- Joins all the neutral wires in a 30 A safety switch: six ways, each for one 14 to 6 AWG wire under an M6 x 10 set screw. The wires arrive from one side, and the screws are driven from above.
- Sits in a well of a moulded base, 38 mm long and 24 mm wide, with ample height.
- Datum: on the well's floor, midway between its ends and 11.3 mm from its back wall; x along it, wires arriving from -y.
- The base has a 3.1 mm pilot hole for a 3.5 x 45 mm tapping screw at x = 13.5, y = 5. It may go 13 mm deep.
- For bonding, the installer drives an M4 screw straight down at x = 13.5, y = -5 into the metal box behind.
- Damp air; 60,000 a year, low cost.

Six ways in one row at 9 mm pitch would need over 50 mm, and the well is 38 mm long. So I stack them as two rows of three, on a stepped bar. The step is constant along the length, which makes it an extrusion: 6101-T6 aluminium, sawn to 37 mm, drilled, tapped and tinned.

Each step is 10 mm wide. The front one is 14.5 mm high and the rear one 32 mm. The wire holes are 6.5 mm, centred 9.5 mm below each top. A rear wire then passes 4.75 mm above the front step, over the front screws when they are tightened on 6 AWG. The 9 mm pitch leaves 2.5 mm between wire holes.

The last 9 mm of length holds two bores through the full height: 3.8 mm in the rear step for the fixing screw and 4.5 mm in front for bonding. One fixing screw is enough, because the well's ends keep the bar from turning. Current doesn't set the size; the wires and screws do.

CAD program (OpenSCAD, mm):

```openscad
// Neutral bar.

$fn = 96;

WIRE_HOLE = 6.5;
NEUTRAL_L = 37;
TIER_W = 10;
TIERS = [[-TIER_W / 2, 14.5], [TIER_W / 2, 32]];  // y, height
WAYS = [-13.5, -4.5, 4.5];
FIX_X = 13.5;
WAY_DEPTH = 9.5;
FIX_HOLES = [4.5, 3.8];  // for the installer's bonding screw, and for the bar's own
EDGE_R = 0.5;
eps = 0.01;

module neutral_section() {
    // outer corners, then the inner one
    offset(r = EDGE_R) offset(delta = -EDGE_R)
        offset(r = -EDGE_R) offset(delta = EDGE_R)
            union() {
                for (tier = TIERS)
                    translate([tier[0] - TIER_W / 2, 0])
                        square([TIER_W, tier[1]]);
            }
}

// Clamping screw from the top, wire hole across the whole bar
module way() {
    translate([0, 0, -WAY_DEPTH])
        cylinder(d = 6, h = WAY_DEPTH + eps);  // M6
    translate([0, 0, -WAY_DEPTH])
        rotate([90, 0, 0])
            cylinder(d = WIRE_HOLE, h = 4 * TIER_W, center = true);
}

difference() {
    rotate([90, 0, 90])
        linear_extrude(height = NEUTRAL_L, center = true)
            neutral_section();
    for (x = WAYS, tier = TIERS)
        translate([x, tier[0], tier[1]])
            way();
    for (i = [0 : len(TIERS) - 1])
        translate([FIX_X, TIERS[i][0], -eps])
            cylinder(d = FIX_HOLES[i], h = TIERS[i][1] + 2 * eps);
}
```
